- Protects the camera beside a robot's gripper, where it hits walls and car doors.
- Camera: body 32 mm in diameter and 32 mm long, hanging behind a front lid. Its axis lies 2 mm off the lid's centre, away from the bracket.
- Lid: 50 × 50 mm, four M3 screws at ±20.5 mm both ways. Its foam gasket, 1.5 mm thick, is to be squeezed to 1 mm.
- Bracket: a flat sheet along one side, with two M4 screws 28 mm apart in line with the view.
- Rear: an M12 panel socket on the axis of the case, 12 mm deep behind its flange, with its nut inside.
- Rain and mud. It should be light, as it rides at the arm's end.
- 60 needed a year.

Knocks at the arm's end call for metal, so the case is milled from one block of 6061-T6, with no seam but the lid's. It is 60 mm long and 50 mm square.

Three side walls and the back are 3 mm. The wall at the bracket is 7 mm, as the two M4 screws need thread there; this is what shifts the pocket, and the camera, by 2 mm. The holes for these screws are 7.5 mm deep, so they break through into the pocket, and dry threads would let water in. Both screws are therefore set in medium thread locker, which seals the threads as well; they get it afresh whenever they have been out. The pocket is 57 mm deep, which leaves 25 mm behind the camera for socket and lead.

Its corners have a 16 mm radius. That lets a stout cutter reach the floor, and it leaves solid metal for the lid's screws, 3 mm beside each thread. Round the mouth runs a rebate, 2 mm wide and 1 mm deep, where only 1 mm is left beside two of them. The lid lands on the rim outside it, so the gasket is always squeezed to 1 mm.

CAD program (build123d, mm):

```python
"""Camera case."""

from functools import cache
from build123d import *

PITCH = {3: 0.5, 4: 0.7, 5: 0.8, 6: 1, 8: 1.25, 10: 1.5, 12: 1.75}
UP = (0, 0, 1)
DOWN = (0, 0, -1)
WEST = (-1, 0, 0)
HANGING = (Align.CENTER, Align.CENTER, Align.MAX)


def both(*points):
    """The points and their mirror images across x = 0."""
    return [(side * x, y) for x, y in points for side in (1, -1)]


def corners(x, y):
    return both((x, y), (x, -y))


def on(points, z, shift=(0, 0)):
    return [(x + shift[0], y + shift[1], z) for x, y in points]


GASKET_GAP = 1
CAMERA_REBATE = 2
CAMERA = (60, 50, 50)
CAMERA_SCREWS = both((14, 0))
CAMERA_LID_SCREWS = corners(20.5, 20.5)


def facing(point, way):
    return Location(Plane(origin=point, z_dir=way))


def drill(points, way, d, depth):
    """Holes that start at the points, on a face that looks along way."""
    with Locations(*[facing(p, way) for p in points]):
        Cylinder(d / 2, depth, align=HANGING, mode=Mode.SUBTRACT)


def tap(points, way, m, depth):
    """Blind threads, drilled two pitches deeper."""
    drill(points, way, m, depth)
    drill(points, way, round(m - PITCH[m] + 0.01, 1), depth + 2 * PITCH[m])


def slab(x, y, z, radius, mode=Mode.ADD):
    """A box between the limits on each axis, with round upright corners."""
    with BuildSketch(Plane.XY.offset(z[0])) as outline:
        with Locations((sum(x) / 2, sum(y) / 2)):
            RectangleRounded(abs(x[1] - x[0]), abs(y[1] - y[0]), radius)
    extrude(outline.sketch, z[1] - z[0], mode=mode)


def span(width):
    return -width / 2, width / 2


def camera_room(margin, z, mode=Mode.SUBTRACT):
    """The camera case's inside, so much wider all round."""
    _, high, wide = CAMERA
    slab((7 - wide / 2 - margin, wide / 2 - 3 + margin), span(high - 6 + 2 * margin), z, 16 + margin, mode)


@cache
def make_camera_case():
    long, high, wide = CAMERA
    with BuildPart() as case:  # it looks along +z; its thick wall, at -x, is screwed to the bracket
        slab(span(wide), span(high), span(long), 2)
        camera_room(0, (3 - long / 2, long / 2))
        camera_room(CAMERA_REBATE, (long / 2 - GASKET_GAP, long / 2))
        tap(on(CAMERA_LID_SCREWS, long / 2), UP, 3, 6)
        drill([(0, 0, -long / 2)], DOWN, 12.3, 3)
        drill([(-wide / 2, y, z) for z, y in CAMERA_SCREWS], WEST, 4, 7.5)  # right through the wall: thread locker seals these screws
    return case.part


result = make_camera_case()
```
